This part carries a welding torch's holder at the end of a robot and bolts to an insulating disc 84 mm across, whose face has a 36 mm recess, 4 mm deep, and a 6.02 mm pin hole 28 mm from the axis at 90°. Four M5 cap screws come from the torch's side on a 60 mm circle at 67°, 113°, 247° and 293°, in insulating sleeves of 6.8 mm diameter with 10.5 mm collars. The holder is a bar 32 mm wide along the 0° line, with M6 threads 12 mm deep at 11 mm each side of the axis and 6.02 mm pin holes at 26 mm each side; a caught torch loads it with up to 54 N m. Build 4,000 a year, for hirers who take the holder off and expect it back in place.

Two sets of screws cross in this disc: M5 from the front into the robot, M6 from the back into the holder. At 12 mm thick it sinks both. The M5 holes are 7 mm for the sleeves, with 11 mm counterbores 6 mm deep. They lie clear of the bar, so disc and holder come off the robot in one piece.

The M6 heads must not touch what lies behind. Their counterbores run 9 mm in from the spigot's end, so a 6 mm head stays 3 mm below it. An M6 × 16 then reaches 10 mm into the bar. Rocking on the bar's edge, 54 N m pulls each screw with 54 / (2 × 0.016) = 1.7 kN, well within an M6's preload.

Pressed 6 mm pins put things back in place: one at the back, two at the front, 52 mm apart. The disc is turned from 6061-T6, drilled and reamed from both sides, and anodised.

The part in CadQuery (millimetres):

```python
"""Holder disc."""

import math
import cadquery as cq

BOND = 0.06
LEAD_IN = 0.5
CLEAR = {3: 3.4, 4: 4.5, 5: 5.5, 6: 6.6, 8: 8.5, 10: 11}
TOOL_PIN = 6
PUCK_BORE = 36
SLEEVE_D = 7
DISC_D = 84
DISC_THICK = 12
DISC_CIRCLE = 60
DISC_ANGLES = (67, 113, 247, 293)
HOLDER_SCREWS = (-11, 11)
DISC_PIN_AT = 28
HOLDER_PINS = (-26, 26)
DOWEL_DEEP = 7


def around(r, angles):
    return [(r * math.cos(math.radians(a)), r * math.sin(math.radians(a))) for a in angles]


def facing_down(x, y, z):
    return cq.Workplane(cq.Plane(origin=(x, y, z), xDir=(1, 0, 0), normal=(0, 0, -1)))


DISC_PILOT = (PUCK_BORE - BOND) / 2
DISC_SINK = 6

pilot = cq.Workplane("XY").circle(DISC_PILOT).extrude(-3).faces("<Z").edges().chamfer(LEAD_IN)
part = cq.Workplane("XY").circle(DISC_D / 2).extrude(DISC_THICK).edges("%CIRCLE").chamfer(1).union(pilot)

top = cq.Workplane("XY", origin=(0, 0, DISC_THICK))
part = (
    part.copyWorkplane(top)
    .pushPoints(around(DISC_CIRCLE / 2, DISC_ANGLES))
    .cboreHole(SLEEVE_D, 11, DISC_SINK)
)
part = (
    part.copyWorkplane(facing_down(0, 0, -3))
    .pushPoints([(x, 0) for x in HOLDER_SCREWS])
    .cboreHole(CLEAR[6], 11, DISC_SINK + 3)
)
part = (
    part.copyWorkplane(facing_down(0, DISC_PIN_AT, 0))
    .pushPoints([(0, 0)])
    .hole(TOOL_PIN, DOWEL_DEEP)
)
part = (
    part.copyWorkplane(top)
    .pushPoints([(x, 0) for x in HOLDER_PINS])
    .hole(TOOL_PIN, DOWEL_DEEP)
)

result = part
```
